We need a carrier for batteries and electronics inside a dry hull of 216 mm bore, two a year. Distances run forward from the rear closure's inner end; heights are from the hull axis.

- Two closure arms, outer faces 186 apart, 28 high, centred on the axis: M5 threads at 25 and 88. Their posts, 102 high, take up the first 12.
- Five battery holders below, tops at -20: M4 threads at 138, 324, 510, 696 and 882, 84 each side. Above, they leave a channel 191 wide.
- Boards on top, standoff holes 4.2, 4.5 in from the corners: 80 x 76 at 69, 161 and 253; 200 x 108 at 406; 130 x 96 at 583; 96 x 60 at 718. The longest has extra posts at 354 and 422.5 to starboard, 370 and 430 to port.
- Battery leads: 18 mm grommet holes at 158, 344, 530 and 716, 60 to starboard.
- Leak probes: 8 mm holes at 21 and 894.

The room ends at 904. Drawn out, only the arms hold it, with 13 kg of cells centred at 510.

The carrier is a long shelf that must also work as a cantilever when it is out of the hull. A channel does both: a flat floor for boards above and holders below, and two upturned sides that screw to the arms.

It is 2 mm 5052-H32, laser-cut with every hole and bent twice. At 190 mm outside it fits the 191 mm channel, and inside it is 186 mm, the width over the arms. The sides are 34 mm high, which brings their edges level with the arms' tops. The length of 889 mm leaves 1 mm to the arms' posts and 2 mm to the front closure.

Each side has ten slots, 62 × 14 mm. The weakest section is at the slot nearest the arms, 109 mm from the closure. There the cells, with about 2.5 kg of holders, boards, leads and the channel itself, bend it with 152 N × 0.40 m = 61 N m. With 24,200 mm⁴ and 30.5 mm to the upper edge, that is 77 MPa, about two fifths of yield.

The model, in FreeCAD:

```python
"""Chassis. x runs aft, with the rear closure's inner end at 1118; y runs to starboard; z runs up from the floor's underside, 20 below the hull axis."""

import FreeCAD as App
import Part
from FreeCAD import Vector

AXIS_Z = 180
RING_X, RING_W = 156, 12
TUBE_X = RING_X + RING_W
TUBE_L = 996
TUBE_END = TUBE_X + TUBE_L
SPIGOT_L = 46
TRAY_Z, TRAY_T, TRAY_BEND, TRAY_Y, TRAY_SIDE, TRAY_X = 160, 2, 2, 95, 34, (216, 1105)
BRACKET_ARM = (100, 28)
BRACKET_SCREWS_X = (25, 88)
HOLDER_PITCH = 186
HOLDER_SCREW_Y = 84
HOLDER_X = [236 + HOLDER_PITCH * k for k in range(5)]
TERMINAL_AT, LEAD_Y, GROMMET = 20, 60, (14, 18, 22)  # bore, hole and flange: it passes a battery's XT30 and XH plugs
BOARD_INSET = 4.5
POWER, COMPUTER, DRIVER, MODEM = (200, 108), (130, 96), (80, 76), (96, 60)
POWER_POSTS = ((-16.5, 1), (52, 1), (-24, -1), (36, -1))  # x, side
POWER_X, COMPUTER_X, DRIVER_X, MODEM_X = 712, 535, (865, 957, 1049), 400
SIDES = (1, -1)
DOWN = Vector(0, 0, -1)
CLEAR = {3: 3.4, 4: 4.5, 5: 5.5, 6: 6.6, 8: 9}


def drill(at, along, d, depth):
    """The tool for a hole from a point on a surface, with a short lead outside it."""
    lead = 0.5
    return Part.makeCylinder(d / 2, depth + lead, at - along * lead, along)


def slot(x, z, length, width):
    """The tool for a slot along x through both sides of the tray."""
    r, a, y = width / 2, (length - width) / 2, -TRAY_Y - 1
    p1, p2 = Vector(x - a, y, z - r), Vector(x + a, y, z - r)
    p3, p4 = Vector(x + a, y, z + r), Vector(x - a, y, z + r)
    wire = Part.Wire([
        Part.LineSegment(p1, p2).toShape(),
        Part.Arc(p2, Vector(x + a + r, y, z), p3).toShape(),
        Part.LineSegment(p3, p4).toShape(),
        Part.Arc(p4, Vector(x - a - r, y, z), p1).toShape(),
    ])
    return Part.Face(wire).extrude(Vector(0, 2 * (TRAY_Y + 1), 0))


def steps(a, b, count):
    return [a + (b - a) * k / count for k in range(count + 1)]


def posts_of(size):
    """Where a board is held: at its corners, and the long power board behind its middle plugs too."""
    x, y = (s / 2 - BOARD_INSET for s in size)
    return [*((a * x, b * y) for a in SIDES for b in SIDES), *((at, b * y) for at, b in POWER_POSTS if size == POWER)]


HOLDER_TOP = TRAY_Z - AXIS_Z
BOARDS = [(POWER, POWER_X), (COMPUTER, COMPUTER_X), *((DRIVER, x) for x in DRIVER_X), (MODEM, MODEM_X)]
STANDOFFS = [(x + a, b) for size, x in BOARDS for a, b in posts_of(size)]
HOLDER_SCREWS = [(x, s * HOLDER_SCREW_Y) for x in HOLDER_X for s in SIDES]
GROMMETS = [(x - TERMINAL_AT, LEAD_Y) for x in HOLDER_X[1:]]
PROBES = {"aft leak": (1097, 0), "bow leak": (224, 0)}
SPIGOT_X = TUBE_END - SPIGOT_L
SIDE_SLOTS = [(x, -HOLDER_TOP) for x in steps(TRAY_X[0] + 46, SPIGOT_X - BRACKET_ARM[0] - 40, 9)]
SIDE_SLOT = (62, 14)
SIDE_HOLES = [drill(Vector(SPIGOT_X - x, s * TRAY_Y, -HOLDER_TOP), Vector(0, -s, 0), CLEAR[5], TRAY_T + 1) for s in SIDES for x in BRACKET_SCREWS_X]


def tray_holes():
    """The holes of the chassis' floor as (x, y, diameter)."""
    return [*((x, y, 4.2) for x, y in STANDOFFS), *((x, y, 4.5) for x, y in HOLDER_SCREWS), *((x, y, GROMMET[1]) for x, y in GROMMETS), *((x, y, 8) for x, y in PROBES.values())]


def long_edges(shape, y, z):
    """The edges along the tray at y on either side and at height z."""
    return [e for e in shape.Edges if abs(abs(e.CenterOfMass.y) - y) < 1e-4 and abs(e.CenterOfMass.z - z) < 1e-4]


outer = TRAY_BEND + TRAY_T
length = TRAY_X[1] - TRAY_X[0]
inside = TRAY_Y - TRAY_T

chassis = Part.makeBox(length, 2 * TRAY_Y, TRAY_SIDE, Vector(TRAY_X[0], -TRAY_Y, 0))
chassis = chassis.cut(Part.makeBox(length + 2, 2 * inside, TRAY_SIDE, Vector(TRAY_X[0] - 1, -inside, TRAY_T)))
chassis = chassis.makeFillet(outer, long_edges(chassis, TRAY_Y, 0))
chassis = chassis.makeFillet(TRAY_BEND, long_edges(chassis, inside, TRAY_T))

chassis = chassis.cut([slot(x, z, *SIDE_SLOT) for x, z in SIDE_SLOTS])
chassis = chassis.cut([*(drill(Vector(x, y, TRAY_T), DOWN, d, 3) for x, y, d in tray_holes()), *SIDE_HOLES])

result = chassis
Part.show(result)
```
